In a hobby servo's gear train this compound gear turns freely on a fixed 1.5 mm steel pin and passes on 0.15 N m at stall. Heights run from its lower end, which rests on a 2.8 mm collar: on one side, at 11.1 mm centres, it drives an acetal wheel of 32 teeth, module 0.5, from 0 to 4.7 at 32:11; on the other, at 9.2 mm centres, an acetal pinion of 10 teeth, module 0.4, which reaches from 2.9 to 8.1, drives it at 35:10. A fixed boss 3.4 mm across comes down round the pin to 6.6, the ceiling lies at 8.4, and 500,000 gears a year are needed.

Both gears that it meshes with are acetal, so this one is nylon 6, moulded in one piece with its pinion down and its wheel on top.

The 11-tooth pinion is 5.2 mm long. That covers the whole 4.7 mm face of the driven wheel and lifts the upper wheel 0.5 mm clear of it. A profile shift of 0.6 keeps so few teeth from being undercut and leaves about 1.65 mm of nylon between root and bore.

The upper wheel has 35 teeth, is 14.95 mm across and 2.8 mm thick. A dish 7 mm wide and 1.6 mm deep lets the boss in, with 0.2 mm of end play at its floor. The bore of 1.54 mm is still 6.4 mm long, over four pin diameters, which limits tilt. Three gates sit in shallow wells on top of the wheel, off the thrust face.

The model, in CadQuery:

```python
"""Third gear."""

from math import acos, cos, pi, radians, sin, tan
import cadquery as cq

SHORT_DRAFT = 3
INSIDE_R = 0.3
WHEEL_3 = (0.4, 35, 0.24, 14.95)
PINION_4 = (0.5, 11, 0.6, 7.0)
PRESSURE_ANGLE, PINION_BACKLASH, WHEEL_BACKLASH = 20, 0.02, 0.04  # what comes off the teeth's thickness
GEAR_BORE_D = 1.54
PIN_LEAD_IN = 0.15
WHEEL_3_H = 2.8
WHEEL_4_H = 4.7
WHEEL_GAP = 0.5
GEAR_3_PINION_H = WHEEL_4_H + WHEEL_GAP
DISH_3_D = 7
DISH_3_H = 1.6
GATES, WELL_D, WELL_H = 3, 1.8, 0.2  # each gear's pin gates lie in wells of its flat side, off the thrust faces
GATE_3_R = 5.0


def up(z):
    """A workplane at height z that faces up."""
    return cq.Workplane("XY", origin=(0, 0, z))


def down(z):
    """A workplane at height z that faces down; its y is the piece's y."""
    return cq.Workplane(cq.Plane(origin=(0, 0, z), xDir=(-1, 0, 0), normal=(0, 0, -1)))


def pocket(plane, d, depth, draft):
    """A drafted room whose far end has rounded corners."""
    return plane.circle(d / 2).extrude(depth, taper=draft).faces("<Z").edges().fillet(INSIDE_R)


def teeth(plane, gear, backlash, first):
    """An involute spur gear's outline with round roots; one tooth points at the angle first."""
    module, count, shift, tip_d = gear
    alpha = radians(PRESSURE_ANGLE)
    pitch_r = module * count / 2
    base_r, tip_r, root_r = pitch_r * cos(alpha), tip_d / 2, pitch_r - module * (1.25 - shift)
    foot_r = root_r + module / 4
    thickness = module * (pi / 2 + 2 * shift * tan(alpha)) - backlash

    def half_angle(r):
        roll = acos(min(base_r / r, 1))
        return thickness / (2 * pitch_r) + tan(alpha) - alpha - tan(roll) + roll

    def point(r, angle):
        return (r * cos(angle), r * sin(angle))

    radii = [foot_r + (tip_r - foot_r) * k / 6 for k in range(7)]
    step = 2 * pi / count
    outline = plane.moveTo(*point(foot_r, radians(first) - half_angle(foot_r)))
    for k in range(count):
        at = radians(first) + k * step
        rising = [point(r, at - half_angle(r)) for r in radii]
        falling = [point(r, at + half_angle(r)) for r in reversed(radii)]
        outline = (
            outline.spline(rising[1:], includeCurrent=True)
            .threePointArc(point(tip_r, at), falling[0])
            .spline(falling[1:], includeCurrent=True)
            .threePointArc(point(root_r, at + step / 2), point(foot_r, at + step - half_angle(foot_r)))
        )
    return outline.close()


def pinion(plane, gear, toward):
    """A pinion, with a tooth toward its wheel."""
    return teeth(plane, gear, PINION_BACKLASH, toward)


def wheel(plane, gear, toward):
    """A wheel, with a gap toward its pinion."""
    return teeth(plane, gear, WHEEL_BACKLASH, toward + 180 / gear[1])


def gate_wells(plane, r):
    """The wells that keep the marks of the pin gates under a gear's flat side."""
    return plane.polarArray(r, 0, 360, GATES).circle(WELL_D / 2).extrude(WELL_H, taper=45)


height = GEAR_3_PINION_H + WHEEL_3_H
result = (
    pinion(up(0), PINION_4, -90)
    .extrude(GEAR_3_PINION_H)
    .union(wheel(up(GEAR_3_PINION_H), WHEEL_3, 90).extrude(WHEEL_3_H))
    .cut(pocket(down(height), DISH_3_D, DISH_3_H, SHORT_DRAFT))
    .cut(up(0).circle(GEAR_BORE_D / 2).extrude(height))
    .faces("<Z")
    .edges(cq.selectors.NearestToPointSelector((0, 0, 0)))
    .chamfer(PIN_LEAD_IN)
    .cut(gate_wells(down(height), GATE_3_R))
)
```
